We need the lower half of the case for a 230 V hotplate stirrer, 5,000 a year, earthed, dripped on and wiped with ethanol. In x, y, z from the bench, in mm, with the motor's axis at (0, 39), four feet at (±66.5, −127/126) carry about 255 N, 220 N on the hotplate and 35 N of machine; the upper shell, 160 × 278 and sloping at 25° in front, screws on at (±51, −36/72, 42); the motor, Ø57 × 26, hangs from a 52 square at z 43; the main board is screwed down at (±55, −99/−52, 21), (36, 0, 21) and (−46, 0, 21), with a triac that switches 500 W to cool at (11, −33, 16). The rear wall, y 116, takes a C14 inlet (47.5 × 27.5, snaps for 1.5 to 2.7) at x −23, z 33, a Ø12 socket at x 26, z 42, and a nine-pin socket on M3 posts at x 27, z 23.

The case must be earthed and cool a triac, which plastic does not do, so I die-cast it in aluminium A380 and powder coat it. At 5,000 a year the die pays. The triac sheds about 500 / 230 × 1 V = 2.2 W, which a pad 2.5 mm high leads into the floor.

Walls are mostly 2.5 mm with 2° of draft. Only the connector openings need a slide. Their wall is 1.85 mm: with 0.07 mm of coating on each face it measures 1.99 mm, inside the inlet's snap range. Behind the nine-pin socket it thickens to 4.8 mm for the M3 threads.

The case screws come up through hollow towers with 2.6 mm walls; solid 14 mm posts would cool last and turn porous. The motor's posts widen from 6 mm at the top to 8 mm at the foot. Threads are drilled and tapped afterwards, and two earth bosses are masked from the coating. Six shallow grooves run up each side.

The model, in build123d:

```python
"""Lower tray."""

from functools import cache
from math import cos, radians, sin, tan
from build123d import *

UP, DOWN = (Align.CENTER, Align.CENTER, Align.MIN), (Align.CENTER, Align.CENTER, Align.MAX)
TAP_DRILL = {3: 2.5, 4: 3.3, 5: 4.2, 6: 5, 10: 8.5}
FRONT, NOSE, SLOPE, RIDGE, KNEE_R = -140, 28, 25, 63.5, 20
STEP_Y, DECK, REAR, REAR_LEAN = -46, 60, 122, 18
BOTTOM = 11
HALF = 78.5
CORNER = 10
SKIN, WALL, DRAFT, ROOT_R = 3, 2.5, 2, 0.8
KNEE = FRONT + (RIDGE - NOSE) / tan(radians(SLOPE))
FLOOR = BOTTOM + WALL
TUB, ARCH_TOP, ARCH_FRONT, LEG_Y = 65.5, 47, -120, 112  # the waist under the side bands
GROOVES, GROOVE_W, GROOVE_DEEP = [-4 + 12 * k for k in range(6)], 5, 1.2
FEET = [(x, y) for y in (-127, 126) for x in (-66.5, 66.5)]
FOOT_H = 7.5
NICHE_Y = 116
NICHE_HALF = 52
NICHE_WALL = 1.85
TOWERS, TOWER_TOP = [(x, y) for y in (-36, 72) for x in (-51, 51)], 42
TRAY_EARTHS = [(-46, 52), (-55, 40)]
EARTH_H = 10
BACK = Plane((0, NICHE_Y, BOTTOM), x_dir=(-1, 0, 0), z_dir=(0, cos(radians(DRAFT)), -sin(radians(DRAFT))))
INLET_AT, PROBE_SOCKET_AT, SERIAL_AT = (23, 22), (-26, 31), (-27, 12)  # on the back wall
INLET_CUT, SOCKET_D, SERIAL_CUT, SERIAL_SCREWS = (47.5, 27.5), 12, (22.2, 12.3), (-12.5, 12.5)  # IEC 60320 C14, GX12, DE-9 mounted from the front
SERIAL_PAD = (33, 3)  # thickens the wall for the threads of the jack posts
BOARD_Z = 21
BOARD_SCREWS = [(-55, -99), (55, -99), (-55, -52), (55, -52), (36, 0), (-46, 0)]
TRIAC_AT = (11, -33)
TRIAC_Z = 16
MOTOR_HOLES = 52
MOTOR_SEAT = 43
CENTRE = (0, 39)


def about_plate(points):
    return [(CENTRE[0] + x, CENTRE[1] + y) for x, y in points]


MOTOR_POSTS = about_plate([(x * MOTOR_HOLES / 2, y * MOTOR_HOLES / 2) for x in (-1, 1) for y in (-1, 1)])
TRAY_TAPS = [
    *[((*p, FOOT_H), (0, 0, 1), 3, FLOOR - FOOT_H + 1, FLOOR - FOOT_H + 2) for p in FEET],
    *[((*p, BOARD_Z), (0, 0, -1), 3, 6, 7.5) for p in BOARD_SCREWS],
    *[((*p, MOTOR_SEAT), (0, 0, -1), 3, 7, 9) for p in MOTOR_POSTS],
    ((*TRIAC_AT, TRIAC_Z), (0, 0, -1), 3, TRIAC_Z - BOTTOM + 1, TRIAC_Z - BOTTOM + 2),
    *[((*p, FLOOR + EARTH_H), (0, 0, -1), 4, 9, 10.5) for p in TRAY_EARTHS],
    *[(tuple(BACK.from_local_coords((SERIAL_AT[0] + x, SERIAL_AT[1], 0))), tuple(-BACK.z_dir), 3, 6, 7.5) for x in SERIAL_SCREWS],
]


def tapered(outline, z, height, angle=DRAFT):
    """The outline at z, raised by height; a positive angle widens it upward."""
    with BuildPart() as body:
        with BuildSketch(Plane.XY.offset(z)):
            add(outline)
        extrude(amount=height)
        draft(body.faces().filter_by(Axis.Z, reverse=True), Plane.XY.offset(z), -angle)
    return body.part


def boss(points, z0, z1, d, mode=Mode.ADD, angle=DRAFT, foot=ROOT_R):
    """Drafted bosses or cores that stand on z0 and have the diameter d at their free end z1; a boss has a radius at its foot."""
    height = abs(z1 - z0)
    with BuildPart(mode=Mode.PRIVATE) as body:
        Cone(d / 2 + height * tan(radians(angle)), d / 2, height, align=UP)
        if foot and mode == Mode.ADD:
            Cylinder(d + 5, 1, align=DOWN)
            fillet(body.edges().filter_by(GeomType.CIRCLE).group_by(Axis.Z)[1].sort_by(SortBy.RADIUS)[0], foot)
            split(bisect_by=Plane.XY)
    with Locations(*[Plane((*p, z0), z_dir=(0, 0, z1 - z0)) for p in points]):
        add(body.part, mode=mode)


def tap(holes):
    for mouth, way, thread, length, depth in holes:
        with Locations(Plane(mouth, z_dir=way)):
            Cylinder(thread / 2, length, align=UP, mode=Mode.SUBTRACT)
            Cylinder(TAP_DRILL[thread] / 2, depth, align=UP, mode=Mode.SUBTRACT)


@cache
def under(depth):
    """All that lies deeper than depth under the top and rear faces of the housing."""
    lead, low = 60, -40
    with BuildPart() as body:
        with BuildSketch(Plane.YZ) as side:
            Polygon((FRONT - lead, low), (REAR + (DECK - low) * tan(radians(REAR_LEAN)), low), (REAR, DECK), (STEP_Y + RIDGE - DECK, DECK),
                    (STEP_Y, RIDGE), (KNEE, RIDGE), (FRONT - lead, NOSE - lead * tan(radians(SLOPE))), align=None)
            fillet(side.vertices().sort_by_distance((KNEE, RIDGE, 0))[0], KNEE_R)
            fillet(side.vertices().filter_by(lambda v: v.X > STEP_Y - 1 and v.Y > 0), SKIN + 0.5)
            if depth:
                offset(amount=-depth)
        extrude(amount=2 * HALF, both=True)
    return body.part


@cache
def plan(inset):
    """The drafted outline of the housing."""
    with BuildSketch() as outline:
        with Locations((0, FRONT + 0.5 + inset)):
            RectangleRounded(2 * (HALF - inset), 320, CORNER - inset, align=(Align.CENTER, Align.MIN))
    return tapered(outline.sketch, BOTTOM, 60)


def niche(grow=0):
    """The recess for the connectors."""
    with BuildSketch() as outline:
        Polygon((-NICHE_HALF, NICHE_Y), (NICHE_HALF, NICHE_Y), (NICHE_HALF + 4, NICHE_Y + 60), (-NICHE_HALF - 4, NICHE_Y + 60), align=None)
        fillet(outline.vertices(), 2)
        if grow:
            offset(amount=grow)
    return tapered(outline.sketch, BOTTOM, 60, -DRAFT)


def tray_body(inset, back):
    """The tray as a solid (inset 0), or the room in it: a narrow tub between two arched side bands."""
    rise = ARCH_TOP - BOTTOM
    with BuildPart() as body:
        add(plan(inset))
        with BuildSketch(Plane.YZ) as arch:
            Polygon((ARCH_FRONT, 0), (LEG_Y, 0), (LEG_Y, BOTTOM), (LEG_Y - 15, ARCH_TOP), (ARCH_FRONT + rise / tan(radians(SLOPE)), ARCH_TOP), (ARCH_FRONT, BOTTOM), align=None)
            fillet(arch.vertices().group_by(Axis.Y)[-1], 2)
            if inset:
                offset(amount=inset)
        extrude(amount=2 * HALF, both=True, mode=Mode.SUBTRACT)
        with BuildSketch(mode=Mode.PRIVATE) as tub:
            Rectangle(2 * (TUB - inset), 2 * (LEG_Y + 16))
        add(tapered(tub.sketch, BOTTOM, 60))
        add(niche(back), mode=Mode.SUBTRACT)
        if inset:
            split(bisect_by=Plane.XY.offset(FLOOR))
            fillet(body.faces().sort_by(Axis.Z)[0].edges(), ROOT_R)
    return body.part


def d_shape(width, height):
    with BuildSketch(mode=Mode.PRIVATE) as outline:
        Trapezoid(width, height, 80)
        fillet(outline.vertices(), 2)
    return outline.sketch


def back_openings():
    with BuildPart() as cores:
        with BuildSketch(BACK.offset(1)):
            with Locations(INLET_AT):
                RectangleRounded(*INLET_CUT, 2)
            with Locations(PROBE_SOCKET_AT):
                Circle(SOCKET_D / 2 + 0.15)
        extrude(amount=NICHE_WALL + 1, dir=-BACK.z_dir)
        with BuildSketch(BACK.offset(-NICHE_WALL - SERIAL_PAD[1])):
            with Locations(SERIAL_AT):
                add(d_shape(*SERIAL_CUT))
        extrude(amount=NICHE_WALL + SERIAL_PAD[1] + 1, taper=-1)
    return cores.part


@cache
def tray_casting():
    with BuildPart() as tray:
        add(tray_body(0, 0))
        add(tray_body(WALL, NICHE_WALL), mode=Mode.SUBTRACT)
        add(under(SKIN), mode=Mode.INTERSECT)
        with BuildSketch(mode=Mode.PRIVATE) as groove:
            Rectangle(6, GROOVE_W)
        with Locations(*[(side * (TUB - GROOVE_DEEP + 3), y) for side in (-1, 1) for y in GROOVES]):
            add(tapered(groove.sketch, BOTTOM, ARCH_TOP - BOTTOM, -DRAFT), mode=Mode.SUBTRACT)
        boss(FEET, BOTTOM, FOOT_H, 10)
        boss(TOWERS, FLOOR, TOWER_TOP, 14)  # hollow towers for the case screws
        boss(TOWERS, BOTTOM, TOWER_TOP - SKIN, 9, Mode.SUBTRACT)
        with Locations(*[(*p, TOWER_TOP) for p in TOWERS]):
            Hole(2.25)
        boss(BOARD_SCREWS, FLOOR, BOARD_Z, 6.5)
        boss(MOTOR_POSTS, FLOOR, MOTOR_SEAT, 6)
        boss(TRAY_EARTHS, FLOOR, FLOOR + EARTH_H, 8)
        with Locations((TRIAC_AT[0], TRIAC_AT[1] + 3.5, FLOOR)):  # the triac's heat sink
            Box(13, 16, TRIAC_Z - FLOOR, align=UP)
        with BuildSketch(mode=Mode.PRIVATE) as pad:
            with Locations((-SERIAL_AT[0], NICHE_Y - NICHE_WALL - SERIAL_PAD[1] + 0.1)):
                Rectangle(SERIAL_PAD[0], SERIAL_PAD[1] + 1.5, align=(Align.CENTER, Align.MIN))
        add(tapered(pad.sketch, FLOOR, SERIAL_AT[1] + 2, -DRAFT))
        add(back_openings(), mode=Mode.SUBTRACT)
    return tray.part


with BuildPart() as tray:
    add(tray_casting())
    tap(TRAY_TAPS)

result = tray.part
```
